The camera turret of a sewer robot turns without end on a vertical spindle, and this part holds the spindle's bearings and water seal in the robot's plastic lid. Take the lid's mounting face, which looks down, as zero and up as positive. The lid has a 41.4 mm bore, widened to 48 mm for the first 2 mm to take a 41 x 2.5 O-ring, and four M3 inserts at 27.5 mm radius; its top is at 9.5. Two 20 x 32 x 7 bearings start at -18.5 and -8.5, and a 25 x 35 x 7 lip seal ends at 10.7. The turret's underside turns at 10.5, with a recess 46 mm across whose roof is at 11.5. A knock on the camera brings 50 N sideways at 91. 100 a year are to be made.

A plastic lid can't keep two bearing seats round and in line, so they go into a metal insert. It is all round apart from four holes, which makes it a turned part; 6061, anodised, is light and stands the wet.

The knock loads the bearings with 50 x 96/10 = 480 N below and 530 N above, within what this size carries. A 3 mm shoulder of 29 mm bore separates them, so one is pressed in from each end. The seal sits above on its own 35 mm step. Walls are about 3 mm round both bearings and seal.

A 63 mm flange, 3 mm thick, bolts up against the lid from inside. It squeezes the 2.5 mm O-ring into the 2 mm step, by 20 %. The body passes up through the lid and stands 1.2 mm above it, so standing water and grit on the lid don't lie on the seal.

The model, in CadQuery:

```python
"""Pan housing. The lid's mounting face lies at z = 144; z points up."""

import math
import cadquery as cq

M3_CLEAR = 3.4
SEAT_PRESS = 0.01
PAN_HUB_Z = 144
PAN_BEARING, PAN_SEAL, PAN_SEAL_Z = (20, 32, 7, 23.8), (25, 35, 7), 154.7  # 6804; the seal stands proud of the lid, under the roof of the turret's recess
HOUSING_D, HOUSING_FLANGE_D, HOUSING_FLANGE_T, HOUSING_SCREW_R, PAN_SHOULDER_D = 41, 63, 3, 27.5, 29
UPPER_BEARING_Z, LOWER_BEARING_Z = 135.5, 125.5


def polar(r, angle):
    return r * math.cos(math.radians(angle)), r * math.sin(math.radians(angle))


HOUSING_SCREWS = [polar(HOUSING_SCREW_R, 45 + 90 * k) for k in range(4)]


def housing_lines():
    """Outside and bore, from the bottom."""
    body, rim, seat, seal = HOUSING_D / 2, HOUSING_FLANGE_D / 2, (PAN_BEARING[1] - SEAT_PRESS) / 2, PAN_SEAL[1] / 2
    under, lower, step = PAN_HUB_Z - HOUSING_FLANGE_T, LOWER_BEARING_Z + PAN_BEARING[2], PAN_SEAL_Z - PAN_SEAL[2]
    outside = [(body - 2, LOWER_BEARING_Z), (body - 1.5, LOWER_BEARING_Z + 0.5), (body - 1.5, under), (rim - 0.4, under), (rim, under + 0.4), (rim, PAN_HUB_Z - 0.4), (rim - 0.4, PAN_HUB_Z),
               (body, PAN_HUB_Z), (body, PAN_SEAL_Z - 1), (body - 0.5, PAN_SEAL_Z)]
    bore = [(seat + 0.3, LOWER_BEARING_Z), (seat, LOWER_BEARING_Z + 0.5), (seat, lower), (PAN_SHOULDER_D / 2, lower), (PAN_SHOULDER_D / 2, UPPER_BEARING_Z), (seat, UPPER_BEARING_Z),
            (seat, step - 0.3), (seat + 0.3, step), (seal, step), (seal, PAN_SEAL_Z - 0.8), (seal + 0.3, PAN_SEAL_Z)]
    return outside, bore


outside, bore = housing_lines()
screw_holes = (
    cq.Workplane("XY", origin=(0, 0, PAN_HUB_Z))
    .pushPoints(HOUSING_SCREWS)
    .circle(M3_CLEAR / 2)
    .extrude(-HOUSING_FLANGE_T)
)
housing = (
    cq.Workplane("XZ")
    .polyline([*outside, *reversed(bore)])
    .close()
    .revolve(360, (0, 0), (0, 1))
    .cut(screw_holes)
)

result = housing
```
